Please design the joint between a bell crank and the plunger above it that lifts a breaker's contact. Zero is the axis of the cross pin.

The crank is 10 thick, carries the 9.95 pin in a slot, and tilts 15 degrees. Within 11.5 of the plunger's axis it reaches up to 15 above the pin. The cross pin has 23.2 between head and clip. The plunger's lower face is at 33, with an M12 thread 22 deep. That height must be adjustable by 3 each way with everything in place, and then locked by an M12 nut 6 thick. The plunger can be turned for this, by two flats 21 across at its lower end.

Closed, the joint carries 2,200 N in compression. Each opening jerks a 2.2 kg contact set into motion at about 2 m/s, in tension, 10,000 times. Indoors, 3,600 pieces a year.

Adjustment and load both go through one M12 stud, so I make fork and stud in one piece: a 23 mm round body with a slot, and the thread on top.

The slot is 10.4 wide and ends 16 above the pin, 1 mm clear of the tilted crank. A 6 mm bridge closes it at 22. The thread ends at 49, so 16 mm sit in the plunger, and 13 to 19 over the adjustment. Between body and plunger are 11 mm: 6 for the nut, 3 to adjust and 2 spare.

With the contacts closed, the weakest section is the thread relief, 9.5 across: 2,200 N give 31 MPa. The opening jerk is harder to reckon and comes 10,000 times, so I choose 42CrMo4 and leave the proof to an endurance test. Body and thread are turned in one chucking, then the slot is milled and the 10 mm hole reamed through both cheeks. Zinc plating is enough indoors.

The model, in FreeCAD:

```python
"""Rod fork. Takes the bell crank; it is screwed into the plunger and locked by a nut. The origin is on the pin."""

import FreeCAD as App
import Part
from FreeCAD import Vector

FLOAT = 0.2
FORK_END = -11
FORK_L = 27
FORK_D, FORK_TOP, FORK_THREAD, FORK_RELIEF, FORK_FREE, FORK_GRIP, LOCK_NUT_T = 23, 22, 12, 3, 5, 16, 6  # FORK_TOP is the body's height above the pin; the others are diameters and lengths
PLUNGER_END = FORK_TOP + FORK_FREE + LOCK_NUT_T
CRANK_T = 10
ROD_PIN_D = 10


def fork_section():
    edge = 1
    relief_end = FORK_TOP + FORK_RELIEF
    end = PLUNGER_END + FORK_GRIP
    points = [
        (0, FORK_END),
        (FORK_D / 2 - edge, FORK_END),
        (FORK_D / 2, FORK_END + edge),
        (FORK_D / 2, FORK_TOP),
        (9.5 / 2, FORK_TOP),
        (9.5 / 2, relief_end),
        (FORK_THREAD / 2, relief_end),
        (FORK_THREAD / 2, end - edge),
        (FORK_THREAD / 2 - edge, end),
        (0, end),
    ]
    return Part.Face(Part.makePolygon([Vector(x, 0, z) for x, z in points + points[:1]]))


fork = fork_section().revolve(Vector(0, 0, 0), Vector(0, 0, 1), 360)

slot_w = CRANK_T + 2 * FLOAT
slot = Part.makeBox(slot_w, 2 * FORK_D, FORK_L, Vector(-slot_w / 2, -FORK_D, FORK_END))
pin_hole = Part.makeCylinder(ROD_PIN_D / 2, 2 * FORK_D, Vector(-FORK_D, 0, 0), Vector(1, 0, 0))

result = fork.cut(slot).cut(pin_hole).removeSplitter()
Part.show(result)
```
